- Carries two fuel cell modules in a drone, and comes out downward with both through a belly opening.
- Datum: the middle of four M5 body screws at ±150 mm lengthwise (x) and ±247 mm across (y). They come from below into bare aluminium blocks that lie on top of the tray.
- Each module weighs 5.6 kg, has a rigid case of bare aluminium, 400 × 230 mm, and stands at x = −1.25, y = ±122. It is held from below by four M5 screws at ±170 and ±90 mm from its middle.
- A 20 mm exhaust hose drops from each module at x = 94, y = ±175.
- Belly opening: x from −216 to +214, 515 mm wide.
- Load: 3.8 g downward. Damp air.
- Need: 12 a year.

Everything here lies in one plane, so this is a flat plate, milled from 3 mm carbon laminate with all its holes in one set-up; a laser would char the resin along every edge. At 422 × 510 mm with 12 mm corners it passes the belly opening with at least 2.5 mm to spare on every side.

At 3.8 g each module pulls 209 N. Its middle lies 125 mm inboard of the body screws, so the plate bends with 26 N m between the two modules. There it has its full width, and 2.8 mm of its thickness is carbon: 422 × 2.8² / 6 = 551 mm³, which gives 47 MPa, a small part of what carbon plate bears.

Under each module I cut out 300 × 150 mm with 30 mm corners. The exhaust hoses drop through these openings. The 122 mm of width left beside them would see about 155 MPa even without help from the rigid cases, and more than 30 mm of plate stands between each case screw and its opening. All screw holes are 5.5 mm.

Straight on the carbon, the bare aluminium of cases and blocks would corrode in damp air. So the laminate is laid up with a glass ply of 0.1 mm outermost on both its faces, within the 3 mm; it also keeps the screw heads off the carbon. Milling bares the carbon again at the edges and in the holes, so these are sealed with epoxy afterwards.

The model, in CadQuery:

```python
"""Power tray. X runs aft and is the drone's own: the datum between the body screws lies at x = 1626.25, y = 0. Z runs up from the underside."""

import cadquery as cq

PLATE = 1.5
BOND = 0.1  # glue line; a glass scrim in it keeps aluminium off carbon
UPPER, LOWER = 1, -1
CLEAR = {2.5: 2.9, 3: 3.4, 4: 4.5, 5: 5.5, 6: 6.6, 8: 8.4}
PANEL_JOINTS = {UPPER: (1854,), LOWER: (1350, 2150)}  # each shell is bonded together from mouldings that the curing oven takes
FRAME_X = {
    "waist": 1400,
    "front spar": PANEL_JOINTS[UPPER][0] - PLATE,
}
TRAYS = {  # front frame, aft frame, underside
    "power": ("waist", "front spar", 508),
}
POWER_TRAY_T = 3  # with a glass ply of 0.1 on each face, which keeps aluminium off the carbon
POWER_TRAY = (422, 510)
TRAY_SCREW = (150, 247)
UNITS = {  # length, width, height; tray; places; thread; screws from its middle
    "fuel cell": ((400, 230, 135), "power", [(1625, -122), (1625, 122)], 5, [(x, y) for x in (-170, 170) for y in (-90, 90)]),
}


def mix(pair, share):
    return pair[0] + (pair[1] - pair[0]) * share


def tray_ends(tray):
    front, aft, _ = TRAYS[tray]
    return FRAME_X[front] + PLATE / 2 + BOND, FRAME_X[aft] - PLATE / 2 - BOND


POWER_X = mix(tray_ends("power"), 0.5)
TRAY_SCREWS = [(POWER_X + i * TRAY_SCREW[0], j * TRAY_SCREW[1]) for j in (-1, 1) for i in (-1, 1)]


def unit_screws(name):
    _, _, places, _, screws = UNITS[name]
    return [(x + dx, y + dy) for x, y in places for dx, dy in screws]


plate = (
    cq.Workplane("XY")
    .moveTo(POWER_X, 0)
    .rect(*POWER_TRAY)
    .extrude(POWER_TRAY_T)
    .edges("|Z")
    .fillet(12)
)
windows = (
    cq.Workplane("XY")
    .pushPoints(UNITS["fuel cell"][2])
    .rect(300, 150)
    .extrude(POWER_TRAY_T)
    .edges("|Z")
    .fillet(30)
)
screw_holes = (
    cq.Workplane("XY")
    .pushPoints(unit_screws("fuel cell") + TRAY_SCREWS)
    .circle(CLEAR[5] / 2)
    .extrude(POWER_TRAY_T)
)

result = plate.cut(windows).cut(screw_holes)
```
